Between a servo motor's stator frame and its brake housing, 28 mm apart, sits a housing that lets the power leads out at the top. The frame offers a 120.1 mm register, with a 1.5 mm O-ring seated in its mouth; the brake housing enters with a spigot of 119.95 mm, 3.5 mm long, on a 1.5 mm O-ring. Both are 130 mm square, corners cut back 23.5 mm. On a 139 mm circle, counted anticlockwise from the right as seen from the frame, four M5 screws pass through at 30° and every 90°, and four end here at 60° and every 90°. A brake 112 mm across reaches 14.2 mm in from the rear. On top, 69.5 mm above the axis, lies a rubber gasket, and on it a connector box with a foot of 27 by 58 mm, centred 14 mm to the right, seen likewise, and 14 mm behind the front face, on M3 screws 20 by 50 mm apart. Three 2.2 mm leads, which the gasket keeps off the edges below it, and an M4 earth screw belong under the box. It passes 13.3 N m of brake torque in splashing water; 2,500 a year.

Eight screws make thick lugs between thinner walls, and the four that end here need sound threads. I choose gravity die casting in A356, with a chill at each lug.

The die parts on the rear face. The outside narrows forwards by 1°, and the bore runs from 116.5 mm to 114 mm, still clear of the 112 mm brake. A spigot of 120.05 mm enters the frame, and a 120 mm register, 4 mm deep with an O-ring seat, takes the brake housing.

The pad for the box is milled level at 69.5 mm. A window of 17 by 18 mm goes down through it for the leads, and the earth thread is beside it, under the box and out of the wet. The rear M5 threads are blind, 12 mm deep. All eight screws lie outside the O-rings, so water can't follow them inside. Cut outer edges are broken by 0.3 mm.

The part in FreeCAD (millimetres):

```python
"""Terminal housing. The origin is on the axis, at the front face; z points forward to the frame, y up, and x to the right as seen from the frame."""

import math
import FreeCAD as App
import Part
from FreeCAD import Vector

SLIP = 0.05  # play of a spigot, taken off the spigot
GASKET_T = 0.5  # each of two gaskets ahead of the motor; here they only count toward the stations below
DIE_DRAFT = 1
CLEAR = {3: 3.4, 4: 4.5, 5: 5.5, 8: 9}
TAP_DRILL = {3: 2.5, 4: 3.3, 5: 4.2, 8: 6.8, 12: 10.5}
POINT = 140  # drill point
EDGE_BREAK = 0.3  # on the cut edges that a hand meets
CASE_L = 82
RING_W = 32
SHIELD_L = 50.5
FRAME_L = 49.5
TERMINAL_L = 28
RING_AT = -CASE_L - GASKET_T - RING_W / 2
SHIELD_AT = RING_AT - RING_W / 2 - GASKET_T
FRAME_AT = SHIELD_AT - SHIELD_L
TERMINAL_AT = FRAME_AT - FRAME_L
MOTOR_W, NOTCH_AT, NOTCH_R, LUG_R = 130, 41.5, 12, 1.2
ROOT_R = 2  # where a cast pad or ridge meets a housing's side
SCREW_CIRCLE, TIE_ANGLE, REAR_ANGLE = 139, 30, 60
REAR_TAP = (5, 12, 15)
STATOR_D = 120
SPIGOT_L = 3.5
CORD_SEAT = (4, 1.15)
FRAME_GROWTH = 0.1  # both registers of the frame open by so much once it is shrunk on, and their spigots are turned to suit
TERMINAL_SPIGOT_D = STATOR_D + FRAME_GROWTH - SLIP
POWER_AT, POWER_SIDE, POWER_PAD_H = -220.5, 14, 69.5
BOX_W = 58
BOX_SCREWS = [(x, y) for x in (-18.5, 1.5) for y in (-25, 25)]
SMALL_TAP, EARTH_TAP = (3, 6.6, 7.5), (4, 7.4, 8.5)
WINDOW, EARTH_SIDE = (17, -13.5, 18, 17), 1  # side, z, width, length
TERMINAL_BORE = (114, 116.5)  # front, rear

ORIGIN, X_AXIS, Z_AXIS = Vector(0, 0, 0), Vector(1, 0, 0), Vector(0, 0, 1)


def outline(points):
    """A closed outline through (x, y) or (x, y, corner); a negative corner is a chamfer."""
    corners = []
    for i, (x, y, *corner) in enumerate(points):
        p = Vector(x, y, 0)
        if not corner:
            corners.append([p])
            continue
        size = corner[0]
        before, after = points[i - 1], points[(i + 1) % len(points)]
        a = (Vector(before[0], before[1], 0) - p).normalize()
        b = (Vector(after[0], after[1], 0) - p).normalize()
        if size < 0:
            corners.append([p - a * size, p - b * size])
        else:
            half = a.getAngle(b) / 2
            reach = size / math.tan(half)
            middle = p + (a + b).normalize() * (size / math.sin(half) - size)
            corners.append([p + a * reach, middle, p + b * reach])
    edges = []
    for corner, following in zip(corners, corners[1:] + corners[:1]):
        if len(corner) == 3:
            edges.append(Part.Arc(*corner).toShape())
        elif len(corner) == 2:
            edges.append(Part.LineSegment(*corner).toShape())
        if corner[-1].distanceToPoint(following[0]) > 1e-6:  # two arcs may meet directly
            edges.append(Part.LineSegment(corner[-1], following[0]).toShape())
    return Part.Wire(edges)


def turned(points):
    """A turned shape, from half its section as (diameter, z, corner)."""
    wire = outline([(d / 2, *rest) for d, *rest in points])
    return Part.Face(wire.rotated(ORIGIN, X_AXIS, 90)).revolve(ORIGIN, Z_AXIS, 360)


def cone(d):
    return d / 2 / math.tan(math.radians(POINT / 2))


def tapped(thread, depth, core_depth):
    """A blind tapped hole, down from z = 0."""
    core = TAP_DRILL[thread]
    return turned([(0, 0), (thread, 0), (thread, -depth), (core, -depth), (core, -core_depth), (0, -core_depth - cone(core))])


def on_top(shape, side, height, z):
    """A shape drawn about z = 0, placed on a pad on top of a housing."""
    return shape.rotated(ORIGIN, X_AXIS, -90).translated(Vector(side, height, z))


def polar(angle, z):
    """Four places on the screw circle."""
    turns = [math.radians(angle + 90 * i) for i in range(4)]
    return [Vector(SCREW_CIRCLE / 2 * math.cos(a), SCREW_CIRCLE / 2 * math.sin(a), z) for a in turns]


def quarters(points):
    return [(x * c - y * s, x * s + y * c, *corner) for c, s in ((1, 0), (0, 1), (-1, 0), (0, -1)) for x, y, *corner in points]


def motor_points(over=0.0, edge=LUG_R):
    half, notch = MOTOR_W / 2 + over, NOTCH_AT + over
    return quarters([(half, notch, edge), (notch, notch, NOTCH_R - over), (notch, half, edge)])


def cord_seat(d, face, way):
    """The mouth of a register, with the seat of its O-ring; way points into the piece."""
    return [(d + CORD_SEAT[0], face), (d + CORD_SEAT[0], face + way * CORD_SEAT[1]), (d, face + way * CORD_SEAT[1], -0.3)]


def housing_profile(side, width, height, inset=0.0):
    """The motor's outline as cast, with a pad on top, milled level and blended at its roots; inset is the draft."""
    motor = motor_points(-inset, LUG_R - inset)
    left, right = side - width / 2 + inset, side + width / 2 - inset
    root = ROOT_R + inset
    # the pad's right side runs into the round of the notch; (ux, uy) points from the notch's centre to where root and notch touch
    notch, notch_r = motor[1][1:]
    centre = notch + notch_r
    ux = (right + root - centre) / (notch_r - root)
    uy = -math.sqrt(1 - ux ** 2)
    return outline([
        motor[0],
        (centre + notch_r * (1 + uy) / ux, notch, notch_r),
        (right, centre + (notch_r - ux * (right - centre)) / uy, root),
        (right, height),
        (left, height),
        (left, motor[3][1], root),
    ] + motor[3:])


def terminal_body():
    """The terminal housing's outside, solid, with the pad for the connector box."""
    rear = housing_profile(POWER_SIDE, BOX_W, POWER_PAD_H)
    front = housing_profile(POWER_SIDE, BOX_W, POWER_PAD_H, TERMINAL_L * math.tan(math.radians(DIE_DRAFT)))
    return Part.makeLoft([rear.translated(Vector(0, 0, -TERMINAL_L)), front], True, True)


def lead_window():
    depth = 22
    wires = []
    for down in (0, depth):
        inset = down * math.tan(math.radians(2))
        x, y, r = WINDOW[2] / 2 - inset, WINDOW[3] / 2 - inset, 3 - inset
        wire = outline([(x, -y, r), (x, y, r), (-x, y, r), (-x, -y, r)])
        wires.append(on_top(wire, WINDOW[0], POWER_PAD_H - down, WINDOW[1]))
    return Part.makeLoft(wires, True, True)


BOX_TAPS = [(POWER_SIDE + y, POWER_AT - TERMINAL_AT + x) for x, y in BOX_SCREWS]  # side, z
TERMINAL_REGISTER = cord_seat(STATOR_D, -TERMINAL_L, 1) + [(STATOR_D, SPIGOT_L + 0.5 - TERMINAL_L)]


def faced(body):
    """A housing's outside with the edges of pad and ends broken."""
    edges = []
    for edge in body.Edges:
        c = edge.CenterOfMass
        if abs(c.y - POWER_PAD_H) < 0.001 or abs(c.z) < 0.001 or abs(c.z + TERMINAL_L) < 0.001:
            edges.append(edge)
    return body.makeChamfer(EDGE_BREAK, edges)


housing = faced(terminal_body())
spigot = turned([(0, 0), (TERMINAL_SPIGOT_D, 0), (TERMINAL_SPIGOT_D, SPIGOT_L, -0.5), (0, SPIGOT_L)])
housing = housing.fuse(spigot).removeSplitter()
bore = turned([(0, -TERMINAL_L)] + TERMINAL_REGISTER + [(TERMINAL_BORE[1], TERMINAL_REGISTER[-1][1]), (TERMINAL_BORE[0], SPIGOT_L), (0, SPIGOT_L)])
housing = housing.cut(bore)
housing = housing.cut(lead_window())

for place in polar(TIE_ANGLE, -TERMINAL_L - 1):
    housing = housing.cut(Part.makeCylinder(CLEAR[5] / 2, TERMINAL_L + 2, place))
rear_tap = tapped(*REAR_TAP).rotated(ORIGIN, X_AXIS, 180)
for place in polar(REAR_ANGLE, -TERMINAL_L):
    housing = housing.cut(rear_tap.translated(place))
for side, z in BOX_TAPS:
    housing = housing.cut(on_top(tapped(*SMALL_TAP), side, POWER_PAD_H, z))
housing = housing.cut(on_top(tapped(*EARTH_TAP), EARTH_SIDE, POWER_PAD_H, WINDOW[1]))

result = housing
Part.show(result)
```
